- Holds one gearmotor inside the dry housing of a pool robot.
- Datum: the motor's axis and its front face.
- Motor: 36 mm can behind the face, 0.39 kg, pilot 16 mm, M3 threads on a 28 mm circle at 0, 90, 180 and 270 degrees.
- Seat: two plastic bosses, 29 mm below the axis and 10 mm behind the face. Seen from the shaft end they lie 29.4 and 51.4 mm to the left. They take 3.5 mm screws.
- A coupling starts 3.5 mm in front of the face. It accepts small offsets of the shaft.
- Torque reaction: 1.5 N m when a track jams, either way.
- In a drop, the housing catches the motor's tail after 0.8 mm.
- Housing wall: seen from the shaft end, 21 mm to the right of the axis. From 4 mm below the axis it slopes in under the motor, 32 degrees from upright.
- Dry air. 20,000 a year.

Because the coupling accepts offsets and the housing catches the tail, the bracket needs strength against torque more than close tolerance. Bent sheet does that: 2 mm galvanised steel, stamped from strip and bent once. The zinc is enough in dry air.

The upright web lies against the motor's face, with a 16.2 mm hole for the pilot and three 3.4 mm screw holes. The fourth thread, below the axis, stays unused behind the web. At 2 mm the web also leaves 1.5 mm to the coupling.

The foot turns back under the motor's side of the web and starts 3.4 mm beside the can, so its screws can be driven from above. They stand 22 mm apart, and 1.5 N m puts 1.5/0.022 = 68 N on each, one in tension and one pressed down.

CAD program (CadQuery, mm):

```python
"""Right motor bracket, in the robot's coordinates with z up: the motor's axis lies at y = -115.36, z = 91, its front face at x = -105, and its shaft points to -x."""

import math
import cadquery as cq

WHEELBASE = 300
AXLE_Y = WHEELBASE / 2
AXLE_Z = 71
MODULE = 2
RING_TEETH = 54
PINION_TEETH = 14
DRIVE_ANGLE = 30  # the drive pinion lies behind and above the front axle
DRIVE_OFFSET = MODULE * (RING_TEETH - PINION_TEETH) / 2
DRIVE_Y = -AXLE_Y + DRIVE_OFFSET * math.cos(math.radians(DRIVE_ANGLE))
DRIVE_Z = AXLE_Z + DRIVE_OFFSET * math.sin(math.radians(DRIVE_ANGLE))
MOTOR_X = 105
MOTOR_PILOT = 16
MOTOR_HOLES = 28
SHEET, BRACKET_Z, BRACKET_SCREWS = 2, 62, [(95, -86), (95, -64)]


def polar(radius, degrees):
    return radius * math.cos(math.radians(degrees)), radius * math.sin(math.radians(degrees))


DRIVE_AT = (DRIVE_Y, DRIVE_Z)
BRACKET_FOOT_X = BRACKET_SCREWS[0][0] - 7
BRACKET_FOOT_Y = (-94, -56)
# (y, z, corner radius)
BRACKET_WEB = [(DRIVE_Y - 8, DRIVE_Z - 18, 3), (BRACKET_FOOT_Y[0], BRACKET_Z + 2 * SHEET + 3, 0), (BRACKET_FOOT_Y[0], BRACKET_Z + 2 * SHEET, 0),
               (BRACKET_FOOT_Y[1], BRACKET_Z + 2 * SHEET, 0),
               (BRACKET_FOOT_Y[1], 78, 3), (DRIVE_Y + 16, DRIVE_Z + 19, 6), (DRIVE_Y - 18, DRIVE_Z + 19, 8), (DRIVE_Y - 18, DRIVE_Z - 3, 8)]
MOTOR_SCREWS = [(DRIVE_Y + dy, DRIVE_Z + dz) for dy, dz in (polar(MOTOR_HOLES / 2, a) for a in (0, 90, 180))]


def make_left_motor_bracket():
    web = (
        cq.Workplane("YZ", origin=(MOTOR_X, 0, 0))
        .polyline([(y, z) for y, z, _ in BRACKET_WEB])
        .close()
        .extrude(SHEET)
    )
    for y, z, radius in BRACKET_WEB:
        if radius:
            corner = cq.selectors.NearestToPointSelector((MOTOR_X + SHEET / 2, y, z))
            web = web.edges("|X").edges(corner).fillet(radius)

    motor_holes = (
        cq.Workplane("YZ", origin=(MOTOR_X, 0, 0))
        .pushPoints([DRIVE_AT])
        .circle(MOTOR_PILOT / 2 + 0.1)
        .pushPoints(MOTOR_SCREWS)
        .circle(1.7)
        .extrude(SHEET)
    )

    # the foot, with the bend up to the web
    bend_x, bend_z = MOTOR_X - SHEET, BRACKET_Z + 2 * SHEET
    outer_x, outer_z = polar(2 * SHEET, -45)
    inner_x, inner_z = polar(SHEET, -45)
    foot = (
        cq.Workplane("XZ", origin=(0, BRACKET_FOOT_Y[1], 0))
        .moveTo(BRACKET_FOOT_X, BRACKET_Z)
        .lineTo(bend_x, BRACKET_Z)
        .threePointArc((bend_x + outer_x, bend_z + outer_z), (MOTOR_X + SHEET, bend_z))
        .lineTo(MOTOR_X, bend_z)
        .threePointArc((bend_x + inner_x, bend_z + inner_z), (bend_x, BRACKET_Z + SHEET))
        .lineTo(BRACKET_FOOT_X, BRACKET_Z + SHEET)
        .close()
        .extrude(BRACKET_FOOT_Y[1] - BRACKET_FOOT_Y[0])
    )
    foot_holes = (
        cq.Workplane("XY", origin=(0, 0, BRACKET_Z - 1))
        .pushPoints(BRACKET_SCREWS)
        .circle(3.9 / 2)
        .extrude(4)
    )
    return web.cut(motor_holes).union(foot.cut(foot_holes))


result = make_left_motor_bracket().mirror("YZ")
```
